- Holds the operator panel under a lid in a dozer's fender.
- Datum: centre of the opening (332 × 152 mm) in the 8 mm carrier plate above; the tray hangs from that plate's underside, welded on by its rim.
- Panel: 230 × 120 × 36, with buttons 10 higher. Its feet take M5 screws at ±126 lengthwise and ±45 across.
- Plugs stick out 36 from both ends of the panel, 22 above its base. Their leads go on through both ends of the tray.
- Buttons must stay below the carrier plate.
- The track runs 160 below the plate; keep 50 free above it.
- Load: a hand pressing with 100 N, and constant shaking.
- Outside the sealed hull, so water gets in and must get out.
- Needed: 20 a year.

Water will get in, so this is an open tray that drains, and sealing is left to the panel. It is folded from one blank of 5 mm mild steel with four walls. The reliefs at the floor's corners stay open as drains.

The inside is 404 × 166 mm and 66 deep. Panel and buttons take 46 mm of the depth, which leaves 20 below the carrier plate. Lengthwise, a plug ends 151 mm from the middle and the wall stands at 202. The lead has 51 mm to settle before it leaves through a slot of 100 × 16, set 23 mm above the floor, level with the plugs. Bare steel edges would chafe the leads as the machine shakes, so both slots are lined all round with slotted nylon edging for 5 mm plate, which follows their end radii of 8 mm. It is pushed on once the leads are through: at up to 3 mm thick it leaves 10 mm of the height, and the thickest lead is 7.

The 5 mm floor gives an M5 thread one full diameter, so four tapped holes hold the panel without nuts that nobody could reach over the track. The tray ends 71 mm below the plate, well clear of the shoes.

The part in FreeCAD (millimetres):

```python
"""Panel tray."""

import math

import FreeCAD as App
import Part
from FreeCAD import Vector

SIDES = (-1, 1)
FENDER_TRAY = (404, 166, 66)
FENDER_TRAY_T = 5
PANEL = (230, 120, 36)


def bent(edge, bottom, t, r):
    """The section of a bent plate, a U on the XZ plane: its outside runs through x = -edge, z = bottom and x = edge, the inside radius is r."""
    x, z = edge - t - r, bottom + t + r
    inside = edge - t
    far, near = (r + t) * math.sqrt(0.5), r * math.sqrt(0.5)

    def line(a, b):
        return Part.LineSegment(Vector(a[0], 0, a[1]), Vector(b[0], 0, b[1])).toShape()

    def arc(a, b, c):
        return Part.Arc(Vector(a[0], 0, a[1]), Vector(b[0], 0, b[1]), Vector(c[0], 0, c[1])).toShape()

    edges = [
        line((-edge, 0), (-edge, z)),
        arc((-edge, z), (-x - far, z - far), (-x, bottom)),
        line((-x, bottom), (x, bottom)),
        arc((x, bottom), (x + far, z - far), (edge, z)),
        line((edge, z), (edge, 0)),
        line((edge, 0), (inside, 0)),
        line((inside, 0), (inside, z)),
        arc((inside, z), (x + near, z - near), (x, bottom + t)),
        line((x, bottom + t), (-x, bottom + t)),
        arc((-x, bottom + t), (-x - near, z - near), (-inside, z)),
        line((-inside, z), (-inside, 0)),
        line((-inside, 0), (-edge, 0)),
    ]
    return Part.Face(Part.Wire(edges))


def drill(shape, places, d, depth):
    """Holes that go down from each place."""
    return shape.cut([Part.makeCylinder(d / 2, depth, p - Vector(0, 0, depth)) for p in places])


def block(x, y, z):
    """A box between three pairs of coordinates."""
    size = [abs(b - a) for a, b in (x, y, z)]
    return Part.makeBox(*size, Vector(min(x), min(y), min(z)))


def level(points, z):
    return [Vector(x, y, z) for x, y in points]


def slot(length, height, centre):
    """A round-ended slot on a plane across X, by its overall sizes."""
    r = height / 2
    y = length / 2 - r
    edges = [
        Part.LineSegment(centre + Vector(0, -y, -r), centre + Vector(0, y, -r)).toShape(),
        Part.Arc(centre + Vector(0, y, -r), centre + Vector(0, y + r, 0), centre + Vector(0, y, r)).toShape(),
        Part.LineSegment(centre + Vector(0, y, r), centre + Vector(0, -y, r)).toShape(),
        Part.Arc(centre + Vector(0, -y, r), centre + Vector(0, -y - r, 0), centre + Vector(0, -y, -r)).toShape(),
    ]
    return Part.Face(Part.Wire(edges))


def unit_feet(size):
    """The four screws of a boxed unit with a flange at each end."""
    return [(i * (size[0] / 2 + 11), j * (size[1] / 2 - 15)) for i in SIDES for j in SIDES]


def folded_tray(length, width, deep, t):
    """An open box with its rim on z = 0, by its inside sizes; it hangs outside the hull, and drains through the reliefs at its corners."""
    parts = []
    for angle, span, run in ((0, length, width), (90, width, length)):
        half = run / 2 - 2 * t
        section = bent(span / 2 + t, -deep - t, t, t).translated(Vector(0, -half, 0))
        channel = section.extrude(Vector(0, 2 * half, 0))
        parts.append(channel.rotated(Vector(0, 0, 0), Vector(0, 0, 1), angle))
    for s in SIDES:
        parts.append(block((s * length / 2, s * (length / 2 + t)), (0.5 - width / 2, width / 2 - 0.5), (3 * t - deep, 0)))
        parts.append(block((0.5 - length / 2, length / 2 - 0.5), (s * width / 2, s * (width / 2 + t)), (3 * t - deep, 0)))
    return parts[0].multiFuse(parts[1:]).removeSplitter()


def fender_tray(screws):
    tray = folded_tray(*FENDER_TRAY, FENDER_TRAY_T)
    tray = drill(tray, level(screws, -FENDER_TRAY[2]), 5, FENDER_TRAY_T)
    # the leads leave through the ends, over push-on nylon edging
    leads = slot(100, 16, Vector(-FENDER_TRAY[0], 0, 23 - FENDER_TRAY[2]))
    return tray.cut(leads.extrude(Vector(2 * FENDER_TRAY[0], 0, 0)))


def make_panel_tray():
    return fender_tray(unit_feet(PANEL))


result = make_panel_tray()
Part.show(result)
```
